A cutting gantry pulls itself along its track by a pinion at each side. Design the toothed bar that the pinion climbs along. Several butt end to end to fill an 8,000 mm rail, and the pinion must cross the joints without noticing.

The bar is fixed to the outer side of the rail's web, which is 11 mm thick and will be drilled to suit; the other side of the web is free for tools. Above it the rail's head overhangs, its underside 25 mm below the rail top at the web. The pinion has 24 teeth, module 2, 20° pressure angle. Its teeth span 25.6 to 47.6 mm below the rail top, and its axis is 47 mm from the web.

Thrust is 3.0 kN rated, 6.1 kN peak. A spring presses the pinion into the teeth with 1.3 kN, so that it runs without backlash. Slag and dust fall on it. The phosphating bath takes 2,100 mm. 480 a year.

The pinion's pitch radius is 24 mm, so the pitch line lies 23 mm from the web and the tooth tips 25 mm. The bar is 20 mm high, inside the pinion's 22 mm face, and it fits under the rail's head.

It has 318 teeth, which makes 1,998 mm. Four fill the rail, and each fits the bath. Both ends are cut in the middle of a tooth gap, so the pitch runs on across a joint.

C45 bright bar needs no milling on its back and sides before the teeth are milled. At rated thrust a tooth sees about 3,030 / (20 x 2 x 0.485) = 156 MPa, and at peak 312, still below the yield of drawn C45. The flanks are the weaker spot: at rated thrust their pressure is about 190 x 2.49 x √(3,030 / (20 x 48)) = 840 MPa, more than the 400 to 600 that unhardened C45 bears for long. The gantry rolls on wheels and calls for such thrust only briefly, as it speeds up or brakes, but the spring presses on both flanks all the time. That is 1,290 / (2 x tan 20°) = 1,770 N along the bar on each, or about 640 MPa, still too much for long. What spares the bar is that a tooth is loaded only once a pass: 500 passes a day would take centuries to reach the 50 million loads for which such limits are given. So the teeth stay unhardened, though they may pit in time; look for pits along the whole bar, and first where the gantry starts and stops most. If they spread, the next bars need induction-hardened teeth. Cutting one side of a drawn bar bows it, so it is straightened before phosphating. Phosphate holds oil against rust.

Eight M8 threads, 250 mm apart, enter from the back. The screws come through the web from its free side, and no head stands near the teeth.

The part in CadQuery (millimetres):

```python
"""Y rack. Its back, on the web, is y = 0; its underside is z = 0, 46 mm below the rail top."""

import math
import cadquery as cq

PITCH = {3: 0.5, 4: 0.7, 5: 0.8, 6: 1, 8: 1.25, 10: 1.5, 12: 1.75}  # ISO 261 coarse
CORE = {3: 2.5, 4: 3.3, 5: 4.2, 6: 5, 8: 6.8, 10: 8.5, 12: 10.2}  # tap drills
MODULE = 2
PRESSURE_ANGLE = 20
TOOTH = math.pi * MODULE
Y_RACK_TEETH, RACK_DEEP, RACK_H = 318, 25, 20
RACK_LINE = RACK_DEEP - MODULE  # pitch line, from the back
RACK_SCREW_PITCH = 250


def row(length, pitch):
    """Hole places along a rail or rack."""
    count = int((length - 14) // pitch) + 1
    return [(k - (count - 1) / 2) * pitch for k in range(count)]


def tapped(work, m, mouths, depth):
    """Blind threads, drilled three pitches deeper."""
    return (
        work.pushPoints(mouths)
        .hole(CORE[m], depth + 3 * PITCH[m])
        .pushPoints(mouths)
        .hole(m, depth)
    )


Y_RACK_SCREWS = row(Y_RACK_TEETH * TOOTH, RACK_SCREW_PITCH)


def rack_bar(count):
    """A rack along x, teeth toward +y, with half a gap at each end so that lengths butt."""
    slope = math.tan(math.radians(PRESSURE_ANGLE))
    root, end = RACK_LINE - 1.25 * MODULE, count * TOOTH / 2
    tip, foot = TOOTH / 4 - MODULE * slope, TOOTH / 4 + 1.25 * MODULE * slope
    middles = [(k + 0.5) * TOOTH - end for k in range(count)]
    teeth = [p for x in middles for p in ((x - foot, root), (x - tip, RACK_DEEP), (x + tip, RACK_DEEP), (x + foot, root))]
    return (
        cq.Workplane("XY")
        .polyline([(end, 0), (-end, 0), (-end, root), *teeth, (end, root)])
        .close()
        .extrude(RACK_H)
    )


back = rack_bar(Y_RACK_TEETH).faces("<Y").workplane(origin=(0, 0, RACK_H / 2))
result = tapped(back, 8, [(x, 0) for x in Y_RACK_SCREWS], 12)
```
